A camera looks out through a hole in a plastic housing, and splash water must not get in round its barrel. Design the seal for that gap. We build 300 robots a year with one such camera each.

Measured from the lens axis: the barrel is 15 mm in diameter and passes through a 17 mm hole. The housing wall is 2.5 mm thick and leans 5.7° from square to the barrel. The seal goes on the inside of the wall, in a recess about 23 mm high. The camera body begins about 19 mm behind the wall.

The camera is on its own bracket, so the barrel may sit slightly off centre, and it is pushed in from behind after the seal is in place. The seal must not push the camera out of aim.

The gap is uneven, because the wall leans and the barrel can sit off centre. A soft ring copes with both without pushing the camera aside, so I use closed-cell EPDM foam, 3 mm thick. It is cut flat on a steel-rule die, which is cheap enough for 300 a year.

The bore is 13.4 mm on a 15 mm barrel. The foam stretches by 1.6 mm and keeps touching if the barrel sits a few tenths off centre.

The outside is 22 mm, which fits the 23 mm recess. Round the 17 mm hole that leaves a ring 2.5 mm wide to bond to the wall. The seal stays with the housing, and the camera slides in and out of it for service.

The part in FreeCAD (millimetres):

```python
"""Lens seal. It grips the colour camera's barrel"""

import FreeCAD as App
import Part
from FreeCAD import Vector

SEAL_T = 3

d = 22
wall = 4.3
length = SEAL_T

pipe = Part.makeCylinder(d / 2, length).cut(Part.makeCylinder(d / 2 - wall, length))

result = pipe
Part.show(result)
```
